Design the catch that holds the rear end of one computer on a tray, opened by hand from above. 8,000 a year, indoors.

Datum: the computer's back face, on its centre line, at the floor's top; y runs back, z up, in mm. The computer is 97 wide. Its base plate stands out 6 behind the back, with its top at z 6. Its front end sits 6 deep under a fixed hem, so it must draw back that far before it lifts out. The next computer is 107 away.

The floor is 1.5 steel and lies 1.5 lower around two slots, 8.4 wide, from y 16.2 to 34, at x -24.5 and 32.5. An M4 standoff ends at z 14.5, y 85. Its captive hand screw clinches into a 7.9 hole in 2 mm sheet.

A jerk pushes the computer back or up with 60 N. The catch must stay on the tray when open, and should hold a cable tie.

The catch has to clear 6 mm of plate, and then the computer needs another 6 mm to leave the hem. So it slides back 15 mm instead of lifting off. Two hooks under the floor guide it, and the slots' ends stop it while 2 mm of hook is still engaged. Lugs beside the hooks stand on the floor and carry the plate level with the standoff.

Two toes reach over the base plate with 0.5 mm play and stop the back with 1 mm. A 60 N lift at the toes' tips, 21 mm from the foot's root in the plate, gives 60 x 21 / (46 x 2² / 6) = 41 MPa there. Arms 99 mm apart flank the computer; at 103 mm over all they leave 4 mm to the next catch. A dish in the plate has two slots for the cable tie.

At 8,000 a year a progressive die pays, so everything comes from one 2 mm S235 strip, with notches beside the hooks and foot. It is then powder coated.

CAD program (FreeCAD, mm):

```python
"""Bay bracket, from the middle of its plate's front edge, on the underside: y 12, z 14.5 from the brief's datum."""

from math import cos, radians, tan
import FreeCAD as App
import Part
from FreeCAD import Vector

SIDES = (-1, 1)
X, Y, Z = Vector(1, 0, 0), Vector(0, 1, 0), Vector(0, 0, 1)


def both_sides(*offsets):
    return sorted({side * offset for side in SIDES for offset in offsets})


SHEET, THICK = 1.5, 2
EDGE_R = 2
PAN_Z = 47
RECESS_H = 1.5
FLOOR_Z = PAN_Z + SHEET
SOLE_T = 2.5
SOLE_PLAY = 0.5
SEAT_H = 3.5  # underside of the computer's base plate, the sole, over the floor
HOLD_H = SEAT_H + SOLE_T + SOLE_PLAY
BAY_W, BAY_L, BAY_H, BAY_CHAMFER = 99, 81, 22, 10
STANDOFF_H = 16
BAY_Z = PAN_Z + STANDOFF_H
BAY_DROP = BAY_Z - FLOOR_Z + RECESS_H  # down to the recess that the hooks' lugs stand in
FOOT_DROP = BAY_Z - FLOOR_Z - HOLD_H
ARM_ROOT, ARM_TIP, ARM_LOW = 25, -30, 5
JOGGLE, JOGGLE_Y, JOGGLE_ANGLE = 2, 22, 20
FOOT_X, FOOT_W, FOOT_L, TOE_W, TOE_L, TOE_R = 4, 46, 11, 8, 4.5, 3
NOTCH_W, NOTCH_L, HOOK_Y = 11, 10, 5
HOOK_W, HOOK_L, HOOK_PLAY, LUG_W, LUG_H = 7, 18, 0.7, 3.5, 5  # hooks slide under the floor, their lugs on it
HOOK_XS = [FOOT_X + x for x in both_sides((FOOT_W + NOTCH_W) / 2)]
DISH_L, DISH_W, DISH_R, DISH_H, DISH_Y = 58, 15, 4, 2.5, 38
DIMPLE_D, DIMPLE_H, DIMPLE_X = 4, 1, 37.5  # flat metal is left between dimple and dish
TIE_L, TIE_W, TIE_X = 9, 2.5, 4.5
BAY_SCREW_Y = 73
BAY_FERRULE_HOLE = 7.9


def block(width, length, height, x, y, z):
    """Box centred on x and y that stands on z."""
    return Part.makeBox(width, length, height, Vector(x - width / 2, y - length / 2, z))


def edges_along(shape, direction, y):
    """Straight edges in the given direction that lie at y."""
    return [
        edge
        for edge in shape.Edges
        if abs(edge.CenterOfMass.y - y) < 1e-3
        and edge.tangentAt(edge.FirstParameter).cross(direction).Length < 1e-6
    ]


def section(t, *middle):
    """Cross-section of bent sheet along its middle line."""
    middle = [Vector(*point) for point in middle]
    normal = (middle[1] - middle[0]).cross(middle[2] - middle[1]).normalize()

    def left(way):
        return normal.cross(way) * (t / 2)

    start = middle[0] + left((middle[1] - middle[0]).normalize())
    edges = []
    # Along one face of the sheet, then back along the other
    for line in middle, middle[::-1]:
        ways = [(b - a).normalize() for a, b in zip(line, line[1:])]
        for corner, into, out in zip(line[1:], ways, ways[1:]):
            half = into.getAngle(out) / 2
            setback = (t + t / 2) * tan(half)
            bend = corner - into * setback + left(into)
            after = corner + out * setback + left(out)
            inward = (out - into).normalize()
            centre = corner + inward * ((t + t / 2) / cos(half))
            crest = centre - inward * (bend - centre).Length
            edges.append(Part.LineSegment(start, bend).toShape())
            edges.append(Part.Arc(bend, crest, after).toShape())
            start = after
        for end in line[-1] + left(ways[-1]), line[-1] - left(ways[-1]):
            edges.append(Part.LineSegment(start, end).toShape())
            start = end
    return Part.Face(Part.Wire(edges))


def emboss(body, spots, t, length, width, r, h):
    """Presses a flat down by h, with 45 degree walls, into the sheet that lies on z = 0."""
    if length == width == 2 * r:
        form = Part.makeCylinder(r + h, h + t / 2, Vector(0, 0, -h))
    else:
        form = block(length + 2 * h, width + 2 * h, h + t / 2, 0, 0, -h)
        form = form.makeFillet(r + h, [edge for edge in form.Edges if abs(edge.tangentAt(edge.FirstParameter).z) > 0.9])
    bottom = min(form.Faces, key=lambda face: face.CenterOfMass.z)
    form = form.makeChamfer(h, bottom.Edges)
    for x, y in spots:
        dent = form.translated(Vector(x, y, 0))
        body = body.fuse(dent).cut(dent.translated(Vector(0, 0, t)))
    return body


def slot(x, y, length, width, z, height):
    """Upright slot cutter, long in y."""
    r, reach = width / 2, (length - width) / 2
    a, b = Vector(x + r, y - reach, z), Vector(x + r, y + reach, z)
    c, d = Vector(x - r, y + reach, z), Vector(x - r, y - reach, z)
    outline = Part.Wire([
        Part.LineSegment(a, b).toShape(),
        Part.Arc(b, Vector(x, y + length / 2, z), c).toShape(),
        Part.LineSegment(c, d).toShape(),
        Part.Arc(d, Vector(x, y - length / 2, z), a).toShape(),
    ])
    return Part.Face(outline).extrude(Z * height)


mid, side = THICK / 2, (BAY_W - THICK) / 2

# Plate with a flange at each side
bracket = section(
    THICK, (-side, BAY_L, BAY_H), (-side, BAY_L, mid), (side, BAY_L, mid), (side, BAY_L, BAY_H)
).extrude(Y * (ARM_ROOT - BAY_L))
bracket = bracket.makeChamfer(
    BAY_CHAMFER, [edge for edge in edges_along(bracket, X, BAY_L) if edge.CenterOfMass.z > BAY_H - 1e-3]
)
front = block(BAY_W - 2 * ARM_LOW, ARM_ROOT, THICK, 0, ARM_ROOT / 2, 0).cut(
    block(FOOT_W + 2 * NOTCH_W, 2 * NOTCH_L, THICK, FOOT_X, 0, 0)
)
bracket = bracket.fuse(front)

# Guide arms, joggled outward to flank the computer
joggle_end = JOGGLE_Y - JOGGLE / tan(radians(JOGGLE_ANGLE))
arm = section(
    THICK,
    (side, ARM_ROOT, ARM_LOW),
    (side, JOGGLE_Y, ARM_LOW),
    (side + JOGGLE, joggle_end, ARM_LOW),
    (side + JOGGLE, ARM_TIP, ARM_LOW),
).extrude(Z * (BAY_H - ARM_LOW))
arm = arm.makeFillet(EDGE_R, edges_along(arm, X, ARM_TIP))
bracket = bracket.fuse(arm).fuse(arm.mirror(Vector(0, 0, 0), X))

# Foot with two toes, which pass over the sole and stop the computer's back
foot_side = FOOT_X - FOOT_W / 2
foot = section(
    THICK,
    (foot_side, NOTCH_L, mid),
    (foot_side, 0, mid),
    (foot_side, 0, mid - FOOT_DROP),
    (foot_side, -FOOT_L, mid - FOOT_DROP),
).extrude(X * FOOT_W)
foot = foot.cut(block(FOOT_W - 2 * TOE_W, 2 * TOE_L, THICK, FOOT_X, -FOOT_L, -FOOT_DROP))
foot = foot.makeFillet(TOE_R, edges_along(foot, Z, -FOOT_L))
bracket = bracket.fuse(foot)

# Hooks under the floor, each with a lug that stands on it
leg, toe = HOOK_Y + mid, -BAY_DROP - SHEET - HOOK_PLAY - mid
for way, x in zip(SIDES, HOOK_XS):
    hook_side = x - HOOK_W / 2
    hook = section(
        THICK,
        (hook_side, NOTCH_L, mid),
        (hook_side, leg, mid),
        (hook_side, leg, toe),
        (hook_side, HOOK_Y - HOOK_L, toe),
    ).extrude(X * HOOK_W)
    lug = block(LUG_W, THICK, LUG_H, x + way * (HOOK_W + LUG_W) / 2, leg, -BAY_DROP)
    bracket = bracket.fuse(hook).fuse(lug)

# Dish with slots for a cable tie, dimples, and the hole of the thumbscrew's ferrule
bracket = emboss(bracket, [(0, DISH_Y)], THICK, DISH_L, DISH_W, DISH_R, DISH_H)
bracket = emboss(
    bracket, [(x, DISH_Y) for x in both_sides(DIMPLE_X)], THICK, DIMPLE_D, DIMPLE_D, DIMPLE_D / 2, DIMPLE_H
)
for x in both_sides(TIE_X):
    bracket = bracket.cut(slot(x, DISH_Y, TIE_L, TIE_W, -DISH_H, 2 * DISH_H))
ferrule = Part.makeCylinder(BAY_FERRULE_HOLE / 2, 2 * DISH_H, Vector(0, BAY_SCREW_Y, -DISH_H))
bracket = bracket.cut(ferrule)

result = bracket.removeSplitter()
Part.show(result)
```
